One of the two upright end frames of a slide-out rack for twenty meal trays.

- Datum: cabinet floor, and the middle of the cabinet's depth.
- It slides on a plastic strip at height 6 that reaches 345 each way from the middle, in a channel 21 wide that reaches 350. A rail at 1,202, over one of the two frames, keeps the rack level when drawn out.
- Shut doors seal at 352 each way.
- Nine tray rails join its two uprights, at heights 147 to 1,107, every 120.
- Six 8 mm tie rods, tapped M5 in their ends, come from the other frame at (±240, 16), (±330, 1,107) and (±14, 1,190).
- Load: 330 N, half on each upright, with the rack drawn out by 280.
- Washed hot with detergent; no place for water to stay inside.
- 200 a year.

Runner, uprights and top can be one closed loop, which has no corner joints to trap food. I bend it from 20 x 20 x 1.5 mm tube in 304 and butt weld the ends at the middle of the top, where little load passes.

The 20 mm tube has 0.5 mm of room each side in the channel. Centrelines at 16 and 1,190 mm put the foot on its strip and leave 2 mm under the rail. The uprights stand at ±330 mm, so their outer faces lie 12 mm inside the doors. The corners have a 60 mm radius, three times the tube.

Drawn out, the outer upright's 165 N hangs 265 mm beyond the strip's end. With its rounded corners the tube has a section modulus of 583 mm³: 43,725 / 583 = 75 MPa, against the 205 MPa at which 304 yields.

Each tie has a 5.5 mm hole in the near wall and a 10 mm one opposite, through which its screw goes in. The larger holes are then plugged.

CAD program (CadQuery, mm):

```python
"""Hoop. z = 0 is the ground, 400 mm below the cabinet's floor; y = 0 is the middle of the cabinet's depth."""

import cadquery as cq

HOOP_Y = 330
HOOP_Z = (416, 1590)
HOOP_TUBE = 20
HOOP_WALL = 1.5
HOOP_R = 60
LEVELS, PITCH, LEDGE_Z, ROD_DROP = 10, 120, 434, 7
TIE_Y = 240
HEAD_TIE_Y = 14  # the top ties cross between the two trays of a level, which leaves 90 mm over them
ROD_LEVELS = [LEDGE_Z - ROD_DROP + PITCH * k for k in range(1, LEVELS)]
TIES = [(s * y, z) for y, z in ((TIE_Y, HOOP_Z[0]), (HOOP_Y, ROD_LEVELS[-1]), (HEAD_TIE_Y, HOOP_Z[1])) for s in (-1, 1)]
EAST = (1, 0, 0)
NORTH = (0, 1, 0)


def holes(x, d, depth):
    return cq.Workplane("YZ", origin=(x, 0, 0)).pushPoints(TIES).circle(d / 2).extrude(depth)


HOOP_GAP = 0.4  # the ends are butt welded shut and dressed; drawn open

(z0, z1), half = HOOP_Z, HOOP_TUBE / 2
way = (
    cq.Workplane("YZ")
    .moveTo(HOOP_GAP / 2, z1)
    .lineTo(HOOP_Y - HOOP_R, z1)
    .tangentArcPoint((HOOP_Y, z1 - HOOP_R), relative=False)
    .lineTo(HOOP_Y, z0 + HOOP_R)
    .tangentArcPoint((HOOP_Y - HOOP_R, z0), relative=False)
    .lineTo(-HOOP_Y + HOOP_R, z0)
    .tangentArcPoint((-HOOP_Y, z0 + HOOP_R), relative=False)
    .lineTo(-HOOP_Y, z1 - HOOP_R)
    .tangentArcPoint((-HOOP_Y + HOOP_R, z1), relative=False)
    .lineTo(-HOOP_GAP / 2, z1)
)

bore = (
    cq.Sketch()
    .rect(HOOP_TUBE - 2 * HOOP_WALL, HOOP_TUBE - 2 * HOOP_WALL)
    .vertices()
    .fillet(3 - HOOP_WALL)
    .reset()
)
section = (
    cq.Sketch()
    .rect(HOOP_TUBE, HOOP_TUBE)
    .vertices()
    .fillet(3)
    .reset()
    .face(bore, mode="s")
)

result = (
    cq.Workplane(cq.Plane(origin=(0, HOOP_GAP / 2, z1), xDir=EAST, normal=NORTH))
    .placeSketch(section)
    .sweep(way)
    .cut(holes(-half, 5.5, HOOP_WALL))
    .cut(holes(half, 10, -HOOP_WALL))
)
```
